The fixed arm of a welding gun carries current and must not touch the gun's frame electrically, yet has to be bolted to it rigidly. One pad goes between the arm and a 20 mm front plate, and another between that plate's back and a steel clamping plate. From the centre of four M12 screws at ±14 mm across and ±15.5 mm in height, the arm's root is 54 mm wide and reaches 37.5 mm down and 27.5 mm up; the clamping plate is 56 mm wide and reaches 32.5 mm both ways. The front plate ends 35.5 mm down, and the arm's copper conductor bar runs back beneath it, with its top 37.5 mm down. Insulating tubes, 15.9 mm outside, surround the screws. Each screw pulls with 50 kN, and the circuit has about 9 V. With two per gun, 800 are needed a year.

At 9 V the thinnest sound sheet is enough, and a thin one gives least under load. I take 1 mm phenolic laminate.

The screws press the arm on with 200 kN. Between its root and the front plate lie about 2,600 mm² of pad once the holes are taken off, so the mean pressure is 77 MPa. A flat laminate bears that, where rubber or a soft plastic would creep and let the screws go slack.

The pad is 64 × 73 mm, centred on the screws. It stands 4 mm proud of the clamping plate all round, and 5 mm or more proud of the arm's sides and top, so that dirt can't easily bridge the edge. At the bottom it ends 1 mm short of the arm, to clear the conductor bar, so that edge must be kept clean. Being symmetrical, it fits both places and can't go in the wrong way round.

Four 16 mm holes take the insulating tubes. Outline and holes are milled in one go, with 4 mm corners; a laser would char the edges, and char conducts.

CAD program (build123d, mm):

```python
"""Insulating pad. X runs across and Y up; the centre of the four screws lies at (0, -112.5), and one face on z = 0."""

import math
from typing import NamedTuple
from build123d import *

LEAD_IN = 1
PITCH = {3: 0.5, 4: 0.7, 5: 0.8, 6: 1, 8: 1.25, 10: 1.5, 12: 1.75, 14: 1.5, 16: 2, 20: 1.5, 24: 3}
CLEARANCE = {3: 3.2, 4: 4.5, 5: 5.5, 6: 6.6, 8: 9, 10: 11, 12: 13.5, 16: 17.5}
HEAD = {3: 5.5, 4: 7, 5: 8.5, 6: 10, 8: 13, 10: 16, 12: 18, 16: 24}  # ISO 4762
WASHER = {6: (6.4, 12, 1.6), 8: (8.4, 18, 2), 16: (17, 30, 3)}  # ISO 7089; that for M8 is a conical spring washer DIN 6796, pressed flat


def span(d, *points):
    """Circles of diameter d at the points: the corners of a round boss, an oval or a rounded plate."""
    return [(x, y, d / 2) for x, y in points or [(0, 0)]]


def oblong(x0, x1, y0, y1, r):
    return span(2 * r, (x0 + r, y0 + r), (x1 - r, y0 + r), (x1 - r, y1 - r), (x0 + r, y1 - r))


def rounded(*corners):
    """The corner circles of an anticlockwise polygon whose corners are (x, y, radius)."""
    circles = []
    for before, (x, y, r), after in zip(corners[-1:] + corners, corners, corners[1:] + corners[:1]):
        a, b = (Vector(p[0] - x, p[1] - y).normalized() for p in (before, after))
        centre = Vector(x, y) + (a + b) * (r / abs(a.cross(b).Z))
        circles.append((centre.X, centre.Y, math.copysign(r, b.cross(a).Z)))
    return circles


def grid(xs, ys):
    return [(x, y) for x in xs for y in ys]


def facing(way, x=0, y=0, z=0):
    """The plane through a point that looks along "+X", "-Y" and so on. Its own x is X, or Y if it looks along X."""
    normal = [float(way[0] + "1") * (way[1] == k) for k in "XYZ"]
    return Plane((x, y, z), x_dir=(0, 1, 0) if way[1] == "X" else (1, 0, 0), z_dir=normal)


def outline(circles, inset=0):
    """The face inside a taut line round the circles (x, y, radius), anticlockwise; a negative radius is a hollow corner."""
    if len(circles) == 1:
        x, y, r = circles[0]
        return Face(Wire.make_circle(r - inset, Plane((x, y, 0))))
    corners = [(Vector(x, y), r - inset) for x, y, r in circles]
    normals, edges = [], []
    for (a, ra), (b, rb) in zip(corners, corners[1:] + corners[:1]):
        normals.append(math.atan2((b - a).Y, (b - a).X) - math.acos((ra - rb) / (b - a).length))
    way = lambda angle: Vector(math.cos(angle), math.sin(angle))
    for (a, ra), (b, rb), start, end in zip(corners, corners[1:] + corners[:1], normals[-1:] + normals, normals):
        turn = (end - start) % math.tau - math.tau * (ra < 0)
        if ra:
            edges.append(Edge.make_three_point_arc(*(a + way(start + turn * k / 2) * ra for k in range(3))))
        edges.append(Edge.make_line(a + way(end) * ra, b + way(end) * rb))
    return Face(Wire(edges))


def slab(plane, circles, low, high, inset=0):
    return Solid.extrude(plane.offset(low) * outline(circles, inset), plane.z_dir * (high - low))


class Seat(NamedTuple):
    """A milled round: its floor lies on the plane, and it is open for depth above. One that fits has a lead-in at that height."""
    at: Plane
    d: float
    depth: float
    fits: bool = False
    island: float = 0  # a journal that is left standing in it, and takes the lead-in


class Flat(NamedTuple):
    """A milled face or pocket: all inside the outline is taken away, for depth above the plane."""
    at: Plane
    circles: list
    depth: float


class Holes(NamedTuple):
    """Holes that enter at the plane. kind: drill, ream, spotface or tap; a blind tap's depth is its full thread."""
    at: Plane
    spots: list
    d: float
    depth: float
    kind: str = "drill"
    through: bool = False
    point: float = 140  # degrees; long and large drills have 118
    lead: float = 0  # the depth of a countersink at the mouth
    run_out: float = 3  # the pitches by which the drill passes a blind thread

    @property
    def drilled(self):
        return self.depth + (0 if self.through else {"tap": self.run_out * PITCH.get(self.d, 0), "ream": 2}.get(self.kind, 0))

    @property
    def pilot(self):
        return self.d - {"tap": PITCH.get(self.d, 0), "ream": 0.3}.get(self.kind, 0)


class Taper(NamedTuple):
    """A socket of 1:10 that enters at the plane, where it is d across."""
    at: Plane
    d: float
    depth: float

    def radius(self, depth):
        return (self.d - depth / 10) / 2


class Bolts(NamedTuple):
    """Socket screws across a joint face. The plane looks toward their heads, which bear at grip above it, or on a washer there."""
    at: Plane
    spots: list
    m: int
    length: int
    grip: float
    washers: bool = False

    @property
    def head(self):
        return self.grip + (WASHER[self.m][2] if self.washers else 0)

    def clear(self):
        return Holes(self.at.offset(self.grip), self.spots, CLEARANCE[self.m], self.grip, through=True)

    def sunk(self, depth):
        return Holes(self.at.offset(self.grip + depth), self.spots, HEAD[self.m] + 2, depth, "spotface")

    def tapped(self, through=0):
        return Holes(self.at, self.spots, self.m, through or self.length - self.head + 2 * PITCH[self.m], "tap", bool(through))

    def on(self, plane):
        return self._replace(at=plane)

    def moved(self, place):
        return self.on(Plane(place * self.at.location))

    def seen_from(self, place):
        return self.moved(place.inverse())

    def places(self, link):
        return [link * self.at.location * Pos(x, y, self.head) for x, y in self.spots]


def swept_round(*corners):
    return Solid.revolve(Face(Wire.make_polygon([(r, 0, z) for r, z in corners])), 360, Axis.Z)


def removed_by(cut):
    if isinstance(cut, Holes):
        r, tip = cut.d / 2, 0 if cut.through or cut.kind == "spotface" else cut.pilot / 2 * math.tan(math.radians(90 - (cut.point if cut.d < 20 else 118) / 2))
        floor = [(cut.pilot / 2, -cut.depth), (cut.pilot / 2, -cut.drilled)] if cut.drilled > cut.depth else []
        mouth = [(r + cut.lead, 0), (r, -cut.lead)] if cut.lead else [(r, 0)]
        hole = swept_round((0, 0), *mouth, (r, -cut.depth), *floor, (0, -cut.drilled - tip))
        return [hole.moved(cut.at.location * Pos(x, y)) for x, y in cut.spots]
    if isinstance(cut, Taper):
        return [cut.at * swept_round((0, 0), (cut.radius(0), 0), (cut.radius(cut.depth), -cut.depth), (0, -cut.depth))]
    if isinstance(cut, Flat):
        return [slab(cut.at, cut.circles, 0, cut.depth)]
    if cut.island and cut.fits:
        r = cut.island / 2
        return [cut.at * swept_round((r, 0), (cut.d / 2, 0), (cut.d / 2, cut.depth), (r - LEAD_IN, cut.depth), (r, cut.depth - LEAD_IN))]
    r, lead = cut.d / 2, [(cut.d / 2, cut.depth - LEAD_IN), (cut.d / 2 + LEAD_IN, cut.depth)]
    return [cut.at * swept_round((cut.island / 2, 0), (r, 0), *(lead if cut.fits else [(r, cut.depth)]), (cut.island / 2, cut.depth))]


def machine(cuts):
    """Takes the faces and seats, and then the holes, from the part that is being built."""
    for cut in cuts:
        if not isinstance(cut, Holes):
            add(removed_by(cut), mode=Mode.SUBTRACT)
    if holes := [hole for cut in cuts if isinstance(cut, Holes) for hole in removed_by(cut)]:
        add(holes, mode=Mode.SUBTRACT)


def plate(circles, thickness, cuts=()):
    with BuildPart() as piece:
        with BuildSketch():
            add(outline(circles))
        extrude(amount=thickness)
        machine(cuts)
    return piece.part


class Block(NamedTuple):
    """A piece milled from sawn bar: the bar's limits along X, Y and Z."""
    limits: tuple
    cuts: list = []

    @property
    def bar(self):
        x0, x1, y0, y1, z0, z1 = self.limits
        return Solid.make_box(x1 - x0, y1 - y0, z1 - z0, Plane((x0, y0, z0)))


def flipped(points):
    """Points or circles as seen from the other side of their plane."""
    return [(x, -y, *rest) for x, y, *rest in reversed(points)]


class Bulkhead(NamedTuple):
    """A coupling whose collar lies on z = 0 and whose thread passes down through a plate."""
    name: str
    thread: float
    flats: float
    ends: tuple
    bore: float
    grams: float
    coupling: float = 0  # the thread for a plug's ring, at each end


HOSE_NIPPLE = Bulkhead("self-sealing brass hose nipple, M14x1.5", 14, 19, (-10, 30), 9, 35)
BUTT_D = 26
BUTT_LENGTH = 28
WATER_BORE = 10
FEED_BORE = 7
RETURN_PORT, TUBE_PLUG, FEED_PORT = 120, 138, 150  # along the bore
WATER_SLEEVE_D = 12
WATER_SLEEVE_BACK = 17
CHEEK_FRONT = 684
FRONT_PLATE = 20
INSULATION = 1


class Blank(NamedTuple):
    """A piece cut from plate: its outline and the holes that are cut with it, and what is machined afterwards."""
    circles: list
    thickness: float
    holes: list = []
    cuts: list = []


def through(spots, d, thickness, kind="drill"):
    return Holes(Plane.XY.offset(thickness), spots, d, thickness, kind, True)


class GunArm(NamedTuple):
    """Its root and its neck are (x, width, bottom, top); the split clamp on its end holds a shank at the height axis,
    whose butt stands in a socket behind the split. From there the water bore climbs toward the root at the angle rise.
    The root has a pair of screws at each of the rows."""
    root: tuple
    neck: tuple
    end: float
    axis: float
    shank: float
    clamp_xs: tuple
    rise: float
    rows: tuple

    @property
    def butt(self):
        return self.neck[0] - BUTT_LENGTH

    @property
    def waterway(self):
        return Plane(Pos(self.butt - 12, 0, self.axis) * Rot(0, self.rise, 0) * facing("+X").location)

    @property
    def ports(self):
        spots = [self.waterway.offset(-port).origin for port in (FEED_PORT, RETURN_PORT)]
        return Holes(facing("+Y", y=self.root[1] / 2), [(round(spot.X), -round(spot.Z)) for spot in spots], HOSE_NIPPLE.thread, 13, "tap")

    @property
    def water_cuts(self):
        socket = [Holes(self.seat.at, [(0, 0)], BUTT_D, BUTT_LENGTH, "ream")] * (self.shank > BUTT_D)
        sleeve = Holes(self.seat.at.offset(-BUTT_LENGTH), [(0, 0)], WATER_SLEEVE_D, WATER_SLEEVE_BACK + 0.5, "ream")
        bores = [Holes(self.waterway.offset(-start), [(0, 0)], d, end - start, point=118) for d, start, end in ((WATER_BORE, 0, TUBE_PLUG), (FEED_BORE, TUBE_PLUG, FEED_PORT + 5))]
        return [*socket, sleeve, *bores, Holes(*self.ports[:2], FEED_BORE - 1, self.root[1] / 2), self.ports]

    @property
    def half(self):
        return self.shank / 2 + 15

    @property
    def clamp_bolts(self):
        return Bolts(facing("+Z", z=self.axis - 0.5), grid(self.clamp_xs, (7 - self.half, self.half - 7)), 8, 35 if self.shank < 30 else 40, self.shank / 2 + 8)

    def root_bolts(self, m, length, grip):
        return Bolts(facing("-X", x=self.root[0]), flipped(grid((-14, 14), self.rows)), m, length, grip)

    @property
    def seat(self):
        return Seat(facing("+X", x=self.neck[0], z=self.axis), self.shank, self.end - self.neck[0], True)

    def block(self, cuts):
        (x0, w0, bottom, top), (x1, w1, low, high) = self.root, self.neck
        start, stop, heel = x0 + 50, x1 - 6, self.axis - LIP_DEPTH
        flank = [(x0 - 30, w0 / 2, 11), (self.ports.spots[1][0] + 14, w0 / 2, 60), (stop, w1 / 2, 11), (stop, 70, 11), (x0 - 30, 70, 11)]
        back = [(start - 12, top + 1, 11), (stop, high, 11), (self.end + 30, high, 11), (self.end + 30, top + 40, 11), (start - 12, top + 40, 11)]
        belly = [(x0 - 30, heel - 50, 11), (stop, heel - 50, 11), (stop, low, 11), (start, bottom, 60), (x0 - 30, bottom, 11)]
        floor = min(bottom, heel)
        tapers = [Flat(facing("-Y", y=self.half + 0.5), rounded(*side), 2 * self.half + 1) for side in (back, belly)]
        tapers += [Flat(facing(way, z=(bottom + high) / 2).offset(-0.5), side, top - floor) for way in ("+Z", "-Z") for side in (rounded(*flank), flipped(rounded(*flank)))]
        lip = [(x1, self.axis - 0.5, LIP_ROUND), (self.end + 30, self.axis - 0.5, 11), (self.end + 30, high + 30, 11), (x1, high + 30, 11)]
        split = tapers[0]._replace(circles=rounded(*lip))
        bore = Holes(facing("+X", x=self.end, z=self.axis), [(0, 0)], self.shank, self.end - (x1 if self.shank > BUTT_D else self.butt), "ream")
        return Block((x0, self.end, -self.half, self.half, floor, top), [bore, *tapers, split, self.clamp_bolts.tapped(self.axis - 0.5 - floor), *self.water_cuts, *cuts])

    @property
    def cap(self):
        return Block((self.neck[0] + LIP_ROUND + 0.5, self.end, -self.half, self.half, self.axis + 0.5, self.axis + self.shank / 2 + 7.5), [self.seat, self.clamp_bolts.clear()])


LIP_DEPTH, LIP_ROUND = 28, 8.5
FIXED_ARM = GunArm((CHEEK_FRONT + FRONT_PLATE + INSULATION, 54, -150, -85), (1000, 40, -146, -106), 1034, -126, BUTT_D, (1021,), 0, (-128, -97))
CLAMP_PLATE, INSULATED_HOLE = 10, 16
FIXED_ARM_BOLTS = FIXED_ARM.root_bolts(12, 60, FRONT_PLATE + 2 * INSULATION + CLAMP_PLATE)
INSULATING_PAD = Blank(oblong(-32, 32, -149, -76, 4), INSULATION, [through(flipped(FIXED_ARM_BOLTS.spots), INSULATED_HOLE, INSULATION)])
blank = INSULATING_PAD

result = plate(blank.circles, blank.thickness, [*blank.holes, *blank.cuts])
```
